- The main shell of a hand torch that also rides in a sprung clamp.
- Datum: torch axis; x from the torch's face to its tail, z up.
- Front collar: spigot 32 diameter, ending at x 44; a 2.2 mm tapping screw from below at x 41; O-ring between x 35.4 and the shell.
- Cell holder: 52 x 24.5 x 12, slid in from the front to x 44.5 to 96.5, bottom at z -6.5.
- Switch: 8 (x) x 12 x 4.4 on a base at z 8, x 49. Its button is an oval, 9.4 (x) x 12.
- Separate top cover: starts at x 59, z 10.5, and its seam falls 8° toward the tail; gap 1.2 for a gasket; one 2.2 mm tapping screw from below at x 100.5.
- Clamp: 14 N, centred on x 72, on a radius of 16.6.
- Overall end: not past x 115.
- For one torch a year, used indoors.

The shell has to guide the cells, carry the switch and meet a sloping cover, all on a tapered round form. That is one printed nylon part with 1.8 mm walls, thinning to 1.4 mm round the front socket; for a single torch a mould is out of the question.

It tapers from a radius of 17.9 mm at the collar to 16 mm near the tail, passing 16.6 mm at the clamp, and closes in a dome at x 108. The front socket is 32.3 mm, which gives the spigot 0.15 mm a side and lets the cell holder through.

Two rails at y ±7 carry the holder, and a block behind it stops it at x 96.6. A 1.8 mm shelf supports the switch against the thumb. The button's opening is 0.4 mm larger all round. Both screws enter from below. The cover's is sunk in a 7.4 mm post that guides it up to z 1; the collar's has only a shallow seat, and its head stands about 1.6 mm proud.

The model, in build123d:

```python
"""Torch body."""

from build123d import *

TAP_CLEAR = 2.5
TORCH_L = 108
TORCH_WALL = 1.8
BODY_X = 37
SPIGOT_D = 32
SPIGOT_END = 44
BODY_ROWS = [(BODY_X, 17.9), (58, 17), (96, 16)]
BUTTON_X = 49
BUTTON_OVAL = (9.4, 12)
SHELF_Z = 8
COVER_X = 59
COVER_Z = 10.5
COVER_SLOPE = 8
GASKET_GAP = 1.2
COVER_SCREW_X = 100.5
HOLDER_X = 44.5
HOLDER_Z = -6.5
HOLDER_SIZE = (52, 24.5, 12)
SUB = Mode.SUBTRACT
BASE_UP = (Align.CENTER, Align.CENTER, Align.MIN)
COVER_SEAM = Pos(COVER_X, 0, COVER_Z) * Rot(0, COVER_SLOPE, 0)


def block(x, y, z, mode=Mode.ADD):
    """A box between two values on each axis."""
    with Locations(Pos(*(sum(pair) / 2 for pair in (x, y, z)))):
        Box(*(abs(b - a) for a, b in (x, y, z)), mode=mode)


def rod(d, start, end, mode=Mode.ADD):
    """A cylinder from one point to another."""
    run = Vector(end) - Vector(start)
    with Locations(Plane(start, z_dir=run)):
        Cylinder(d / 2, run.length, align=BASE_UP, mode=mode)


def outline(plane, *steps):
    """A closed sketch through points; a pair of points is an arc through the first to the second."""
    with BuildSketch(plane) as sketch:
        with BuildLine():
            here = steps[0]
            for step in steps[1:]:
                if isinstance(step[0], tuple):
                    ThreePointArc(here, *step)
                    here = step[1]
                else:
                    Line(here, step)
                    here = step
            if here != steps[0]:
                Line(here, steps[0])
        make_face()
    return sketch.sketch


def torch_hull(inset):
    end = TORCH_L - inset
    with BuildPart() as hull:
        revolve(outline(Plane.XY, (BODY_X, 0), *((x, r - inset) for x, r in BODY_ROWS), ((103.5 - 0.6 * inset, 13.2 - 0.8 * inset), (end - 0.6, 6.5 - 0.2 * inset)),
                        ((end - 0.15, 3.2), (end, 0))), Axis.X)
    return hull.part


def above_seam(lift, start):
    with BuildPart() as room:
        with Locations(COVER_SEAM * Pos(-10, 0, lift)):
            Box(80, 60, 30, align=(Align.MIN, Align.CENTER, Align.MIN))
        block((0, start), (-40, 40), (-40, 60), SUB)
    return room.part


hull, hollow, cover = torch_hull(0), torch_hull(TORCH_WALL), above_seam(-GASKET_GAP / 2, COVER_X)
with BuildPart(mode=Mode.PRIVATE) as inner:
    block((SPIGOT_END + 0.3, BUTTON_X + 6), (-17, 17), (SHELF_Z - 1.8, SHELF_Z))  # shelf for the switch
    for y in (-7, 7):
        block((SPIGOT_END + 0.3, 98), (y - 0.8, y + 0.8), (-18, HOLDER_Z))  # rails for the cell holder
    block((HOLDER_X + HOLDER_SIZE[0] + 0.1, 98), (-7, 7), (-18, HOLDER_Z + 3))
    rod(7.4, (COVER_SCREW_X, 0, -18), (COVER_SCREW_X, 0, 1))
    add(torch_hull(TORCH_WALL / 2), mode=Mode.INTERSECT)
with BuildPart() as body:
    add(hull)
    add(hollow, mode=SUB)
    rod(SPIGOT_D + 0.3, (BODY_X, 0, 0), (SPIGOT_END + 0.3, 0, 0), SUB)
    add(inner.part)
    add(cover, mode=SUB)
    with BuildSketch(Plane.XY.offset(SHELF_Z + 2)):
        with Locations((BUTTON_X, 0)):
            Ellipse(*(size / 2 + 0.4 for size in BUTTON_OVAL))
    extrude(amount=10, mode=SUB)
    rod(TAP_CLEAR, (COVER_SCREW_X, 0, -18), (COVER_SCREW_X, 0, 1), SUB)
    rod(4.8, (COVER_SCREW_X, 0, -18), (COVER_SCREW_X, 0, -2), SUB)
    rod(TAP_CLEAR, (SPIGOT_END - 3, 0, -20), (SPIGOT_END - 3, 0, -14), SUB)
    rod(4.6, (SPIGOT_END - 3, 0, -20), (SPIGOT_END - 3, 0, -17.5), SUB)

result = body.part
```
